- Joins the rear end of a gantry's bridge to two ball carriages on one rail. The bridge travels along the rail, X.
- Origin: the bridge's middle, on the rail's centreline, at the carriages' top faces. Y points to the rear.
- Carriages: each has four M3 threads, 4 mm deep, at x = ±24.5 and ±49.5, y = ±12.5. Their outer ends are at x = ±66.4.
- Bridge: a bar 40 mm wide lying above, tapped M4 from below at x = ±11, y = -44 and -26.
- Cable chain: its end bracket hangs below, with M3 threads at x = -10, y = 36 and 44. The cables leave beside it and need holding.
- End stops: rubber blocks 10 mm square, centred at y = 12, z = 4.5. At each end of travel their face is at x = ±67, and the carriages must not touch them.
- The Y rail under the bridge ends at y = -87.
- Worst load: 58 N upwards from the bridge.
- 200 a year, for indoor use.

The carriages' screws lie up to 49.5 mm from the middle and the bridge is only 40 mm wide, so a wider piece must join them. All the faces it is screwed to are flat and parallel. A cross-shaped plate does the job, laser-cut from 6 mm aluminium 6061-T6.

The long arm ends at x = ±67, 0.6 mm beyond the carriages, so the plate's edge takes the rubber stops. With stops 10 mm high, that holds for a light touch only: they reach 0.5 mm below the carriages' top faces, and a hard run squeezes the rubber by more than 0.6 mm, so the carriages would touch it too. The stops' designer is therefore asked to take 1 mm off their undersides. They then end at z = 0.5, clear above the carriages, and still meet 5.5 mm of the plate's 6 mm edge. The other arm is 40 mm wide like the bridge. It runs forward to y = -54, well short of the Y rail, and back to y = 56 to draw the cable chain.

The load bends the plate between rail and bridge screws. At the screw holes 31 mm of width remains, and 58 x 26 / (31 x 6² / 6) = 8 MPa, which is little. Screw holes have normal clearance, so the bridge can be squared before tightening. Two 3.4 mm holes at x = 12 take a cable tie.

The model, in FreeCAD:

```python
"""Rear shoe. Its ends meet the bumpers at the ends of travel; its tail draws the cable chain.

Drawn at its place in the machine: the brief's origin lies at x = 0, y = 272, z = 698.
"""

import FreeCAD as App
import Part
from FreeCAD import Vector

BEAM_W = 40
X_RAIL_Y, X_BLOCK = (-314, 272), 37
SHOE_Z, SHOE_T, SHOE_X = 698, 6, 67
CHAIN_HOLES = 8
X_CHAIN_Y = 312


def grid(xs, ys):
    """Every combination of the given x and y values."""
    return [(x, y) for x in xs for y in ys]


def row(count, pitch, middle=0):
    return [middle + pitch * (k - (count - 1) / 2) for k in range(count)]


CLEARANCE = {3: 3.4, 4: 4.5}


def plate(x0, x1, y0, y1, r):
    """A plate of the shoe's thickness with rounded corners."""
    box = Part.makeBox(x1 - x0, y1 - y0, SHOE_T, Vector(x0, y0, SHOE_Z))
    return box.makeFillet(r, [e for e in box.Edges if e.BoundBox.ZLength > SHOE_T / 2])


def holes(points, d):
    return [Part.makeCylinder(d / 2, SHOE_T, Vector(x, y, SHOE_Z)) for x, y in points]


shoe = plate(-SHOE_X, SHOE_X, *row(2, 38, X_RAIL_Y[1]), 3)
shoe = shoe.fuse(plate(*row(2, BEAM_W), 218, X_CHAIN_Y + 16, 3)).removeSplitter()

cuts = holes(grid(row(2, 25, -X_BLOCK) + row(2, 25, X_BLOCK), row(2, 25, X_RAIL_Y[1])), CLEARANCE[3])  # X block screw
cuts += holes(grid((-11, 11), (228, 246)), CLEARANCE[4])  # Shoe screw
cuts += holes(grid([-10], row(2, CHAIN_HOLES, X_CHAIN_Y)), CLEARANCE[3])  # X chain end screw
cuts += holes(grid([12], row(2, 10, X_CHAIN_Y)), 3.4)  # cable tie

result = shoe.cut(Part.makeCompound(cuts))
Part.show(result)
```
